- One of two bars that raise a toy's camera head; in plain view. 50,000 a year.
- Datum: foot pivot; z runs up the link, front is the side away from the second bar.
- Foot: turns on a fixed 2.0 steel pin between cheeks 19.2 apart.
- Top: 66.2 up, it holds the head's lug, 10.0 wide with a radius of 2.6. A 2.0 pin joins them, driven from the left after the head is in place. The lug's bore is 2.15, so the head turns on the pin.
- Swing: 72°. Folded down, the second bar's surface passes 3.35 behind the foot pivot's centre, and the body's trough lies 3.8 in front of the link's centreline.
- Load: about 15 N along the link, when a hand pushes the head.

Folded flat, this link has 3.35 mm behind its pivot and 3.8 in front, so thinness decides the shape. The eyes have a radius of 2.7, which leaves 0.65 to the second bar. Between them runs a channel only 3.9 deep.

White ABS is enough: the channel's section is about 37 mm², so 15 N makes 0.4 MPa. The load runs through the pivots, 1.1 behind the section's centroid, and this bending adds 1.4 MPa at the sides' free edges. The sum, 1.8 MPa, is still little for a plastic that yields at about 40. What matters more is sideways stiffness, because the head must not wag. The link therefore uses nearly the whole space between the cheeks, 18.6 wide, with a foot bore of 2.15 over all of it. The hollow faces the second bar, so the front looks solid, and web and sides are 1.6.

The top is a fork with a 10.2 gap for the lug. Its left cheek has a 1.97 bore that grips the pin; the right one, at 2.04, just supports it. The mould parts through the eyes, and cores from both sides pierce them.

CAD program (FreeCAD, mm):

```python
"""Front link."""

import math
import FreeCAD as App
import Part
from FreeCAD import Vector

X = Vector(1, 0, 0)
THIN = 1.6  # sides
PIN_FREE = 2.15
PIN_SEAT = 2.04
PIN_TIGHT = 1.97
LEAD = 0.3
LINK_FOOT, LINK_TOP = (25.0, 72.0), (-3.0, 132.0)
LINK_L = math.dist(LINK_FOOT, LINK_TOP)
LINK_HALF, LINK_R, LINK_FORK = 9.3, 2.7, 5.1


def peg(at, way, d, length):
    """A round boss or hole of diameter d."""
    return Part.makeCylinder(d / 2, length, at, way)


def slab(x0, x1, y0, y1, z0, z1):
    """A rib, pad or pocket that has these sizes."""
    return Part.makeBox(x1 - x0, y1 - y0, z1 - z0, Vector(x0, y0, z0))


def bore(at, way, d, length, lead=LEAD):
    """A hole with a lead-in at its mouth."""
    mouth = Part.makeCone(d / 2 + lead, d / 2, lead, at, way)
    return mouth.fuse(peg(at + way * lead, way, d, length - lead))


link = slab(-LINK_HALF, LINK_HALF, -2.3, 1.6, 0, LINK_L)
link = link.multiFuse([
    peg(Vector(-LINK_HALF, 0, 0), X, 2 * LINK_R, 2 * LINK_HALF),
    peg(Vector(LINK_HALF, 0, LINK_L), -X, 2 * LINK_R, 2 * LINK_HALF),
]).removeSplitter()

link_hollow = slab(-LINK_HALF + THIN, LINK_HALF - THIN, -0.7, 2, 4, LINK_L - 7)
link = link.cut(link_hollow)
link = link.cut(slab(-LINK_FORK, LINK_FORK, -4, 4, LINK_L - 4.6, LINK_L + 4))

link = link.cut(bore(Vector(-LINK_HALF, 0, 0), X, PIN_FREE, 2 * LINK_HALF))
link = link.cut(bore(Vector(LINK_HALF, 0, LINK_L), -X, PIN_TIGHT, LINK_HALF))
link = link.cut(peg(Vector(0, 0, LINK_L), -X, PIN_SEAT, LINK_HALF))

result = link.removeSplitter()
Part.show(result)
```
